- Closes the top of a round indoor delivery robot, frames its touchscreen and leaves the cargo door free. Datum: floor and tower axis, front at −y.
- Shells round it: inner radius 202 mm at 843 high. Their top edge lies at z = 877 + 0.25y; ahead of y = −103 it rounds down to z = 803 at y = −141. The cap's rim must hide behind it. Two ledges at z = 843, from y = −46 to 0 and beyond x = ±197.5, take a leaning hand of 50 N.
- Door: turns about the axis under the cap. Its top slopes from radius 193, 874 high, to radius 112, 889 high. It must show 46° each side of the front, from radius 134 outward.
- Screen: glass 180 × 124, centre (0, 79, 952), rising 12° to the rear, with a 3 mm foam frame on it; 168 × 112 stays visible.
- Head plate: fixing faces at (±72, −38, 895) and (±72, 158, 930), reached from below.
- Three aerials stick inside the wall.
- White, wiped daily; 3,000 a year.

The aerials rule out metal, and the shape joins a sloping lid, a screen frame and a door opening. I mould it in ABS, 3 mm thick, and paint it white.

The side wall runs 5 mm inside the body's outer line, which leaves 1 mm to the shells. The foot is cut at 20°, so the rim stays hidden all round, and level where it rests on the two ledges. In front, two horns run down beside the door. A slim bevel on each lets the mould's parting line lean there.

A lip hangs from the opening's edge and ends 3 mm above the turning door, which closes the view into the robot. The screen sits under a raised plinth with a 168 × 112 window; the foam is squeezed to 2 mm between wall and glass.

Four 8.4 mm bosses reach down to the head plate and take 4.2 mm thread-forming screws from below, so none shows. Three 2.5 mm pinholes lie ahead of the screen.

CAD program (build123d, mm):

```python
"""Top cap."""

import functools
import math
from build123d import *

UP = (Align.CENTER, Align.CENTER, Align.MIN)
SIDES = (1, -1)
WALL = 3
DRAFT, SHUT_OFF = 0.6, 3  # on walls, and where the mould's halves shut on each other
CORNER = WALL / 2  # the radius of inside corners between walls
BOSS_D, BOSS_HOLE = 8.4, 3.4  # for 4.2 thread-forming screws
WAIST_R, WAIST_Z = 209.5, 540
TOP_SLOPE = 14
SILL_Z = 615
TOP_Z, CAP_STEP, CAP_EDGE = 922, 5, 7
CREST_R, CREST_H, DISH_H = 168, 4.5, -1
CAP_FOOT_Z, CAP_FOOT_SLOPE = 843, 20
CAP_REST_L = 46
MOUTH_R, MOUTH_HALF, MOUTH_CORNER, MOUTH_LIP = 134, 46, 10, 2.6
MOUTH_Z, MOUTH_LIP_LOW = TOP_Z - 10, 850  # where its draft starts, and where its lip ends
HORN_FOOT, HORN_BEVEL = 793, 22  # a slim bevel on each side of the opening lets the parting line lean
SCREEN_Y, SCREEN_Z, SCREEN_SLOPE = 78, 957, 12
SCREEN_WINDOW = (168, 112)
PLINTH, PLINTH_CORNER, PLINTH_FLARE = (196, 138), 9, 22
CAP_SCREW_X, CAP_SCREW_Y = 72, (-38, 158)
PINHOLE_D, PINHOLE_Y, PINHOLE_R, PINHOLE_BEARINGS = 2.5, -48, 35, (-60, 0, 60)
DOOR_HALF = 48
DOOR_GAP = 3
DOOR_R, DOOR_SHOULDER_R, DOOR_SHOULDER_Z, DOOR_BLEND = 201, 193, 874, 28
DOOR_LIP_R, DOOR_LIP_Z = 112, 889
APRON_R, APRON_LOW = 196, 590
HEAD_FOOT_Z = (895, 930)
BELOW = (0, 0, -1)


def tan(degrees):
    return math.tan(math.radians(degrees))


def polar(r, bearing):
    """x and y of the place at r from the tower's axis, so many degrees from the front."""
    return r * math.sin(math.radians(bearing)), -r * math.cos(math.radians(bearing))


def meridian(bearing):
    """The upright plane through the tower's axis at a bearing: x is the radius, y the height."""
    return Plane((0, 0, 0), x_dir=(*polar(1, bearing), 0), z_dir=(*polar(1, bearing - 90), 0))


def nearest(shapes, points):
    """For each point, the one of the shapes that lies nearest to it."""
    return [shapes.sort_by_distance(Vector(point))[0] for point in points]


TOP = Pos(0, 0, TOP_Z) * Rot(TOP_SLOPE, 0, 0)
SCREEN = Pos(0, SCREEN_Y, SCREEN_Z) * Rot(SCREEN_SLOPE, 0, 0)
CAP_FOOT = Plane(Pos(0, 0, CAP_FOOT_Z) * Rot(CAP_FOOT_SLOPE, 0, 0))


def tower_r(z):
    """Radius of the body above its waist."""
    return WAIST_R - (z - WAIST_Z) * tan(DRAFT)


@functools.cache
def crown(inset=0.0):
    """The cap: a drum with a sloping, slightly dished top."""
    low, high, rim = 740, 1000, 215
    with BuildPart() as lid:
        with BuildSketch(Plane.YZ):
            with BuildLine():
                outer = TangentArc((CREST_R, CREST_H - inset), (rim, -2 - inset), tangent=(1, 0))
                inner = TangentArc((CREST_R, CREST_H - inset), (CREST_R - 14, CREST_H - 0.5 - inset), tangent=(-1, 0))
                dish = TangentArc((20, DISH_H - inset), inner @ 1, tangent=(1, 0))
                Polyline(dish @ 0, (0, DISH_H - inset), (0, -300), (300, -300), (300, -30), outer @ 1)
            make_face()
        revolve(axis=Axis.Z)
    with BuildPart() as form:
        with Locations(Location((0, 0, low), (0, 0, -90))):
            Cone(tower_r(low) - CAP_STEP - inset, tower_r(high) - CAP_STEP - inset, high - low, align=UP)
        add(TOP * Rot(0, 0, 180) * lid.part, mode=Mode.INTERSECT)
        side = form.faces().sort_by(SortBy.AREA)[-1]
        fillet([e for e in side.edges() if e.bounding_box().min.Z > low + 1], CAP_EDGE - inset)
    return form.part


@functools.cache
def plinth(inset=0.0):
    side = inset * (1 / math.cos(math.radians(PLINTH_FLARE)) - tan(PLINTH_FLARE))
    with BuildPart() as form:
        with BuildSketch(Plane(SCREEN).offset(-inset)):
            RectangleRounded(PLINTH[0] - 2 * side, PLINTH[1] - 2 * side, PLINTH_CORNER - side)
        extrude(amount=-30, taper=-PLINTH_FLARE)
        fillet(form.faces().sort_by(Axis(SCREEN))[-1].edges(), 4 - inset)
    return form.part


@functools.cache
def door_form(inset=0.0, half=DOOR_HALF, lip=DOOR_LIP_R, low=APRON_LOW, lead=0):
    """All that lies within the door's face, from the apron at its foot to the lip under the cap."""
    rise = (DOOR_LIP_Z - DOOR_SHOULDER_Z) / (DOOR_SHOULDER_R - DOOR_LIP_R)
    with BuildPart() as form:
        with BuildSketch(meridian(-half - lead)) as section:
            shoulder = (DOOR_SHOULDER_R - inset, DOOR_SHOULDER_Z - inset + inset * rise)
            step = [(APRON_R - inset, SILL_Z + inset / 2), (DOOR_R - inset, SILL_Z + 4 + inset / 2)]
            Polygon((lip, low), (APRON_R - inset, low), *step, shoulder, (lip, DOOR_LIP_Z - inset + (DOOR_LIP_R - lip) * rise), align=None)
            fillet(nearest(section.vertices(), step), CORNER)
            fillet(section.vertices().sort_by_distance((*shoulder, 0))[0], DOOR_BLEND - inset)
        revolve(axis=Axis.Z, revolution_arc=2 * half + lead)
    return form.part


def peg(d, length, lean=DRAFT):
    """A drafted round along z that is d across at z = 0."""
    with BuildPart() as form:
        Cone(d / 2, d / 2 + length * tan(lean), length, align=UP)
    return form.part


def bosses(places, within):
    """Screw bosses that run from their faces at the places out to the form 'within', cored all the way."""
    length = 48
    with BuildPart() as form:
        with Locations(places):
            add(peg(BOSS_D, length))
            add(peg(BOSS_HOLE, length, -DRAFT), mode=Mode.SUBTRACT)
        add(within, mode=Mode.INTERSECT)
    return form.part


def cap_rest(depth, lean=0):
    """A bar right across the tower, so deep under the face that the cap rests on."""
    rise = CAP_REST_L * tan(DRAFT)
    with BuildPart() as form:
        with BuildSketch(Plane.YZ):
            with Locations((0, CAP_FOOT_Z)):
                Polygon((0, 0), (-CAP_REST_L, rise), (-CAP_REST_L - depth * tan(lean), -depth - rise), (0, -depth), align=None)
        extrude(amount=300, both=True)
    return form.part


CAP_BOSSES = [Pos(s * CAP_SCREW_X, y, z) for y, z in zip(CAP_SCREW_Y, HEAD_FOOT_Z) for s in SIDES]


def mouth(grow=0.0, lean=DRAFT, depth=150):
    """The door's opening in the cap, seen from above."""
    far = 300
    with BuildPart() as form:
        with BuildSketch(Plane.XY.offset(MOUTH_Z)) as plan:
            with BuildLine():
                edge = CenterArc((0, 0), MOUTH_R, -90 - MOUTH_HALF, 2 * MOUTH_HALF)
                Polyline(edge @ 1, polar(far, MOUTH_HALF), polar(far, -MOUTH_HALF), edge @ 0)
            make_face()
            fillet(plan.vertices().group_by(Axis.Y)[-1], MOUTH_CORNER)
            if grow:
                offset(amount=grow)
        extrude(amount=depth, dir=BELOW)
        draft(form.faces().sort_by(Axis.Z)[1:-1], Plane.XY.offset(MOUTH_Z), lean)
    return form.part


def horn_bevels(grow=0.0):
    """Two leaning bars, which bevel the outer edges of the door's opening."""
    foot = Rot(0, 0, MOUTH_HALF) * Pos((MOUTH_Z - HORN_FOOT) * tan(DRAFT) + grow, CAP_STEP - tower_r(HORN_FOOT), HORN_FOOT)
    with BuildPart() as form:
        with Locations(foot * Rot(-SHUT_OFF, -DRAFT, HORN_BEVEL)):
            Box(WALL, 5 * WALL, 2 * (TOP_Z - HORN_FOOT), align=(Align.MAX, Align.CENTER, Align.CENTER))
        mirror(about=Plane.YZ)
    return form.part


with BuildPart() as room:  # leaves a lip, which hangs from the opening's edge to just above the door
    add(crown(WALL))
    add(mouth(MOUTH_LIP, -DRAFT, MOUTH_Z - MOUTH_LIP_LOW), mode=Mode.SUBTRACT)
    fillet([e for e in room.edges(Select.NEW) if e.center().Z > MOUTH_LIP_LOW + 1], CORNER)
    add(door_form(-DOOR_GAP, 70).split(Plane.XY.offset(MOUTH_LIP_LOW - WALL)))
    add(plinth(WALL))
with BuildPart() as cap:
    add(crown())
    add(plinth())
    fillet(cap.edges(Select.NEW), CORNER)
    split(bisect_by=CAP_FOOT)
    add(room.part, mode=Mode.SUBTRACT)
    add([mouth(), cap_rest(30, 15)], mode=Mode.SUBTRACT)
    add(horn_bevels(), mode=Mode.SUBTRACT)
    with BuildSketch(Plane(SCREEN).offset(2)):
        RectangleRounded(*SCREEN_WINDOW, 2)
    extrude(amount=WALL + 4, dir=BELOW, mode=Mode.SUBTRACT)
    with BuildSketch(Plane.XY.offset(TOP_Z)):
        with Locations((0, PINHOLE_Y)), Locations([polar(PINHOLE_R, bearing) for bearing in PINHOLE_BEARINGS]):
            Circle(PINHOLE_D / 2)
    extrude(amount=-40, mode=Mode.SUBTRACT)
    add(bosses(CAP_BOSSES, crown(WALL / 2)))

result = cap.part
```
